- A slotted optical switch must report that three wafer pins are down. This part rides on the pins' yoke and blocks its beam.
- Datum: the yoke's top face (z 0) and rear edge (y 0), midway between two M2 threads at x ±2.75, y -2.7.
- Switch, fixed to the deck: slot 3.2 mm wide, running along x, centred on y 2.1; beam at x 0. With the pins down, its mouth is at z -16.5 and its floor at z -22.5.
- The yoke can sink 1.5 mm further. At hand-over it is 6 mm higher, and the beam must be free.
- The yoke also shifts ±7.5 mm in x, and the report must hold throughout.
- With the lift at its top, 4.5 mm is free above the yoke.
- No load. Stray reflections could disturb the switch.
- 150 a year, for use in clean air.

Nothing loads this part, so 1 mm sheet will do: 304 stainless, cut by laser, folded once and blackened so that it reflects little into the switch.

The blade is 20 mm wide where it enters the slot. At either end of the 7.5 mm shift it still reaches 2.5 mm past the beam. It ends 20 mm below the yoke's top, which puts it 3.5 mm into the slot with the pins down. If the yoke sinks to its stop, 1 mm is left above the slot's floor; at hand-over the blade is 2.5 mm clear of the slot.

The blade stands 1.6 mm off the yoke's edge. That clears the fold's 1 mm inside radius, so the foot lies flat, and centres the blade in the slot with 1.1 mm on each side.

The foot is 9.8 mm wide, enough for two M2 heads side by side. Sheet and heads together stand 3 mm high, under the 4.5 mm available.

The part in CadQuery (millimetres):

```python
"""Lift vane. Stands in its switch wherever the pins are shifted, as long as they are down.

Origin: the blade's inner face, 1.6 behind the yoke's rear edge, level with the yoke's top and midway between the screws.
VANE_SCREWS, VANE_X and VANE_Y are measured from the centre of the three pins.
"""

import cadquery as cq

CLOSE_FIT = {2: 2.2, 3: 3.2}  # ISO 273 fine
SHEET, BEND_R = 1, 1
VANE_SCREWS = [(x, 40.9) for x in (5, 10.5)]
VANE_X, VANE_Y = sum(x for x, _ in VANE_SCREWS) / 2, 45.2
VANE_W, VANE_FOOT, VANE_DROP = 9.8, 7.3, 20
VANE_L = 20
VANE_BLADE = 8

start, out = -VANE_FOOT, SHEET

bracket = (
    cq.Workplane("YZ")
    .moveTo(start, 0)
    .lineTo(-BEND_R, 0)
    .tangentArcPoint((0, -BEND_R), relative=False)
    .lineTo(0, -VANE_DROP)
    .lineTo(out, -VANE_DROP)
    .lineTo(out, -BEND_R)
    .tangentArcPoint((-BEND_R, SHEET), relative=False)
    .lineTo(start, SHEET)
    .close()
    .extrude(VANE_W / 2, both=True)
)

blade = cq.Workplane("XY", origin=(0, 0, -VANE_DROP)).box(
    VANE_L, SHEET, VANE_BLADE, centered=(True, False, False)
)

screw_holes = (
    cq.Workplane("XY")
    .pushPoints([(x - VANE_X, y - VANE_Y) for x, y in VANE_SCREWS])
    .circle(CLOSE_FIT[2] / 2)
    .extrude(SHEET)
)

result = bracket.union(blade).cut(screw_holes)
```
